A robot's harness runs up through the middle of its first-axis reducer, which is full of grease. This part keeps the two apart.

Datum: the top face of the turret plate, on the axis, z up. The plate has a 42 mm bore from z 0 to -25. The reducer's carrier, which turns with the plate, has another 42 mm bore from z -99 to -118. Between them the reducer's input hub spins round our part at up to 1,280 rpm, with a 44 mm bore. The grommet that holds the cables needs a 36 mm bore at the top, and sits on the upper end.

The part carries no drive torque. Grease must not pass at either end, and nothing may work loose over 20,000 hours. Yearly need: 1,000.

Between a 36 mm grommet and a 42 mm bore there are 3 mm of wall, so a plain tube fits. C45 is stiff enough at that wall to hold a press fit. It is turned from tube, with the press seat and seal groove in one chucking so that they run true.

The top 25 mm are 0.08 mm oversize and press into the turret plate, which both holds and seals them. A collar, 46 mm across and 4 mm high, stops the tube at z 0 and gives the grommet its seat.

Below the press seat the outside drops to 41.9 mm. The tube then slides easily into the carrier and clears the spinning hub by about 1 mm all round. An O-ring groove at z -112 lies inside the carrier's bore; 1.45 mm of wall remain under it. The tube ends at z -122, just past the carrier.

The part in CadQuery (millimetres):

```python
"""Cable tube."""

import cadquery as cq

LEAD_IN = 0.5
HEAVY_PRESS = 0.08
GROOVE_W = 2.8
GROOVE_DEPTH = 1.55

GEAR_ROOM_H = 25
TUBE_D, TUBE_BORE, TUBE_LENGTH, TUBE_COLLAR, TUBE_GROOVE = 42, 36, 122, (46, 4), 112


def ring_groove(diameter, z, width=GROOVE_W, depth=GROOVE_DEPTH):
    """An O-ring's groove in an outside diameter."""
    return (
        cq.Workplane("XY", origin=(0, 0, z - width / 2))
        .circle(diameter / 2 + 1)
        .circle(diameter / 2 - depth)
        .extrude(width)
    )


CABLE_TUBE = [
    (TUBE_BORE / 2, -TUBE_LENGTH), ((TUBE_D - 0.1) / 2, -TUBE_LENGTH), ((TUBE_D - 0.1) / 2, -GEAR_ROOM_H - 1),
    ((TUBE_D + HEAVY_PRESS) / 2, -GEAR_ROOM_H), ((TUBE_D + HEAVY_PRESS) / 2, 0), (TUBE_COLLAR[0] / 2, 0),
    (TUBE_COLLAR[0] / 2, TUBE_COLLAR[1]), (TUBE_BORE / 2, TUBE_COLLAR[1]),
]

# both ends of the tube, and both edges of the collar
END_EDGES = cq.selectors.StringSyntaxSelector("<Z or >Z")
COLLAR_EDGES = cq.selectors.RadiusNthSelector(-1)

tube = (
    cq.Workplane("XZ")
    .polyline(CABLE_TUBE)
    .close()
    .revolve(360, (0, 0), (0, 1))
    .edges(END_EDGES + COLLAR_EDGES)
    .chamfer(LEAD_IN)
    .cut(ring_groove(TUBE_D, -TUBE_GROOVE))
)

result = tube
```
